Carry two rollers at the head of a ladder, so that it can be run up a wall. Take the front face of the head plate as datum, at its middle.

- The rollers are 100 mm across and 32 mm wide, with hubs 35 mm long, and share one 11.8 mm axle. A 12 mm spacer separates the hubs; leave 0.25 mm of play at each hub end.
- The tyres must reach at least 25 mm beyond the stiles' front faces, which are 73 mm ahead of the datum.
- Stiles stand either side. Their inner faces are 50.6 mm from the middle at mid-height and lean inward by 11.5° going up.
- M4 screws come through the plate from behind, 32 mm either side of the middle, and reach 2.8 mm past the datum.

Each roller may take 325 N. The rollers have to come off forwards with hand tools. Outdoors; 6,000 a year.

Hubs, spacer and play add up to 83 mm, and that is the inside width. Two cheeks joined by a back make a U, bent from one steel strip 28 x 3 mm. Over the cheeks it is 89 mm, which leaves about 3 mm to the stiles at the strip's upper edge, where they are closest.

The axle sits 55.5 mm ahead of the plate. The tyres then clear the fork's back by 2.5 mm and stand 32.5 mm beyond the stiles.

The back is tapped M4 at the two screws, so no nuts are needed behind the rollers, and the whole fork comes out forwards once the screws are undone. The 3 mm strip takes all the thread the screws offer. The inside bend radius is 3 mm, and the tapped holes end 4.5 mm short of the bends.

The axle holes are 12.2 mm, in cheeks with rounded ends. S235 is stamped, bent, tapped, then zinc-plated and blackened.

CAD program (FreeCAD, mm):

```python
"""Roller fork. A U of flat strip, its back on z = 0."""

import FreeCAD as App
import Part
from FreeCAD import Vector

STILE_D = 73
SCREW_SPAN = 64
HUB_L = 35
AXLE_Y = -19  # the rollers stand out at the front
AXLE_L = 96
HUB_PLAY = 0.25
FORK_W, FORK_T, FORK_R, FORK_HOLE = 28, 3, 3, 12.2  # held by the two M4 screws through the head plate, and comes out forward with both rollers
SCREW_D = 4
HUB_SPACER_L = 12
ROLLER_X = (HUB_SPACER_L + HUB_L) / 2 + HUB_PLAY
FORK_X = ROLLER_X + HUB_L / 2 + HUB_PLAY + FORK_T  # the cheeks' outer faces
FORK_REACH = STILE_D / 2 - AXLE_Y
SCREW_HOLES = [(side * SCREW_SPAN / 2, 0) for side in (-1, 1)]


def edges_along_y(shape, z):
    """The straight edges parallel to Y at height z."""
    edges = []
    for edge in shape.Edges:
        a, b = edge.Vertexes[0].Point, edge.Vertexes[-1].Point
        if abs(a.z - z) < 1e-5 and abs(b.z - z) < 1e-5 and abs(a.x - b.x) < 1e-5:
            edges.append(edge)
    return edges


gap = Part.makeBox(
    2 * (FORK_X - FORK_T), 2 * FORK_W, 2 * FORK_REACH,
    Vector(-(FORK_X - FORK_T), -FORK_W, FORK_T),
)
gap = gap.makeFillet(FORK_R, edges_along_y(gap, FORK_T))

axle_hole = Part.makeCylinder(
    FORK_HOLE / 2, AXLE_L, Vector(-AXLE_L / 2, 0, FORK_REACH), Vector(1, 0, 0)
)
screw_holes = [
    Part.makeCylinder(SCREW_D / 2, 2 * FORK_T, Vector(x, y, 0)) for x, y in SCREW_HOLES
]  # tapped

bottom_left = Vector(-FORK_X, -FORK_W / 2, 0)
top_left = Vector(-FORK_X, -FORK_W / 2, FORK_REACH)
crown = Vector(-FORK_X, 0, FORK_REACH + FORK_W / 2)
top_right = Vector(-FORK_X, FORK_W / 2, FORK_REACH)
bottom_right = Vector(-FORK_X, FORK_W / 2, 0)
profile = Part.Wire([
    Part.LineSegment(bottom_left, top_left).toShape(),
    Part.Arc(top_left, crown, top_right).toShape(),
    Part.LineSegment(top_right, bottom_right).toShape(),
    Part.LineSegment(bottom_right, bottom_left).toShape(),
])

fork = Part.Face(profile).extrude(Vector(2 * FORK_X, 0, 0))
fork = fork.makeFillet(FORK_R + FORK_T, edges_along_y(fork, 0))
fork = fork.cut(gap).cut(axle_hole)
for screw_hole in screw_holes:
    fork = fork.cut(screw_hole)

result = fork
Part.show(result)
```
